We need the downstream wall of a server's fan cage, 50,000 a year, in air up to 50 °C. It also carries the post that the lid's latch pulls on. Datum: x from the middle, y rearward from the rack posts' face, z from the underside, mm.

- Seven partitions, 1 thick, at x 0, ±68.7, ±137.4, ±206.1, end in tabs 10 high at z 32 and 62, reaching y 265.
- Six 60 mm fans blow through at x ±34.35, ±103.05, ±171.75, z 39.
- Motherboard top z 7, with M3 threads at (±190, 277). The cage's front is screwed down at y 180; toes on the partitions pass the push into the floor at z 0.5.
- Latch post: self-clinching pin, 5 in diameter and 6 high above the sheet, pressed into a hole of 4, at (0, 299), pushed 60 N either way along y at z 76. The latch's housing hangs to z 73.3. A 1 mm web at x 0 will prop the bracket.
- Air duct from y 265.5, open for the bracket over x ±28.5 to y 275, then ±13 to y 307.
- Cables pass beyond x 207, below z 22. Lid underside z 86.

One stamping in 1 mm galvanised steel can be wall, feet and post bracket together, so the latch's push needs no extra joint on its way into the wall.

The wall stands at y 264 to 265, from just above the board to z 84. It has six 59 mm holes for the air and slots of 1.2 × 10.2 for the partitions' tabs, which are welded there. Its lower corners are cut away to z 24 for the cables.

The bracket is folded rearward with its top at z 73, just under the latch's housing, and narrows to 24 to pass the duct. The push acts 3.5 above the sheet's middle: 60 × 3.5 = 210 N·mm. Across the post's hole 20 mm of width remain, so the stress is 63 MPa, before the web helps.

The same push tips the cage. Against the front screws, 97 away, it lifts with 60 × 75.5 / 97 = 47 N. Two feet folded out onto the motherboard's screws hold that, 23 N each.

CAD program (FreeCAD, mm):

```python
"""Fan cage rear."""

import math

import FreeCAD as App
import Part
from FreeCAD import Vector

T = 1
SIDES = (-1, 1)
HALF = 215
POST_Y = 299
POST_FOOT = 73
FAN_PITCH = 68.7
FAN_REAR = 265
FAN_TOP = 84
FAN_Z = 39
FAN_XS = [FAN_PITCH * (i - 2.5) for i in range(6)]
DIVIDER_XS, DIVIDER_TABS = [FAN_PITCH * (i - 3) for i in range(7)], (32, 62)
BOARD_TOP = 7
BOARD_SCREWS = [(x, y) for x in (-190, -2, 190) for y in (277, 447)] + [(-200, 520), (-20, 570), (140, 570), (-55, 690), (185, 700),
                                                                      (-72, 452), (64, 452), (36, 690)]
REAR_FEET, REAR_FOOT = [BOARD_SCREWS[0], BOARD_SCREWS[4]], 5  # these two also hold the fan cage down; half the width of its feet


def wall_block(x0, x1, z0, z1):
    return Part.makeBox(abs(x1 - x0), T, z1 - z0, Vector(min(x0, x1), FAN_REAR - T, z0))


def folded(x, width, end, outer, reach):
    """Sheet that runs along the wall from z = end, then bends to the rear at z = outer, with an inside radius of T."""
    t = T if end > outer else -T
    c = math.cos(math.radians(45))
    bend_y, bend_z = FAN_REAR + T, outer + 2 * t

    def p(y, z):
        return Vector(x - width / 2, y, z)

    edges = [
        Part.LineSegment(p(FAN_REAR - T, end), p(FAN_REAR - T, bend_z)),
        Part.Arc(p(FAN_REAR - T, bend_z), p(bend_y - 2 * T * c, bend_z - 2 * t * c), p(bend_y, outer)),
        Part.LineSegment(p(bend_y, outer), p(reach, outer)),
        Part.LineSegment(p(reach, outer), p(reach, outer + t)),
        Part.LineSegment(p(reach, outer + t), p(bend_y, outer + t)),
        Part.Arc(p(bend_y, outer + t), p(bend_y - T * c, bend_z - t * c), p(FAN_REAR, bend_z)),
        Part.LineSegment(p(FAN_REAR, bend_z), p(FAN_REAR, end)),
        Part.LineSegment(p(FAN_REAR, end), p(FAN_REAR - T, end)),
    ]
    profile = Part.Wire([e.toShape() for e in edges])
    return Part.Face(profile).extrude(Vector(width, 0, 0))


def holes(places, d, z):
    return [Part.makeCylinder(d / 2, T, Vector(x, y, z)) for x, y in places]


half = DIVIDER_XS[-1] + 3
wall = wall_block(-half, half, BOARD_TOP + 0.5, FAN_TOP)

for x, y in REAR_FEET:  # these keep the lid's latch from tipping the cage
    wall = wall.cut(wall_block(x - REAR_FOOT - 1.5, x + REAR_FOOT + 1.5, BOARD_TOP, BOARD_TOP + 2.5))
    wall = wall.fuse(folded(x, 2 * REAR_FOOT, BOARD_TOP + 4, BOARD_TOP, y + REAR_FOOT))
wall = wall.cut(holes(REAR_FEET, 3.6, BOARD_TOP))

wall = wall.cut(wall_block(-29, 29, POST_FOOT - 2.5, FAN_TOP))
wall = wall.fuse(folded(0, 55, POST_FOOT - 5, POST_FOOT, FAN_REAR + 9))
outline = [(-12, FAN_REAR + 5), (12, FAN_REAR + 5), (12, POST_Y + 2), (0, POST_Y + 7), (-12, POST_Y + 2)]
outline = Part.makePolygon([Vector(x, y, POST_FOOT - T) for x, y in outline + outline[:1]])
tongue = Part.Face(outline).extrude(Vector(0, 0, T))
tongue = tongue.makeFillet(2, [e for e in tongue.Edges if e.BoundBox.ZLength > T / 2])
wall = wall.fuse(tongue)
wall = wall.cut(holes([(0, POST_Y)], 4, POST_FOOT - T))
wall = wall.cut(holes([(s * 22, FAN_REAR + 5) for s in SIDES], 2.5, POST_FOOT - T))

slots = []
for x in DIVIDER_XS:
    for z in DIVIDER_TABS:
        slot = wall_block(x - (T + 0.2) / 2, x + (T + 0.2) / 2, z - 10.2 / 2, z + 10.2 / 2)
        slots.append(slot.makeFillet(0.1, [e for e in slot.Edges if e.BoundBox.YLength > T / 2]))
wall = wall.cut(slots)
for s in SIDES:  # room for the cables
    wall = wall.cut(wall_block(s * (DIVIDER_XS[-1] + T / 2), s * HALF, 0, 24))
wall = wall.cut([Part.makeCylinder(59 / 2, T, Vector(x, FAN_REAR - T, FAN_Z), Vector(0, 1, 0)) for x in FAN_XS])

result = wall.removeSplitter()
Part.show(result)
```
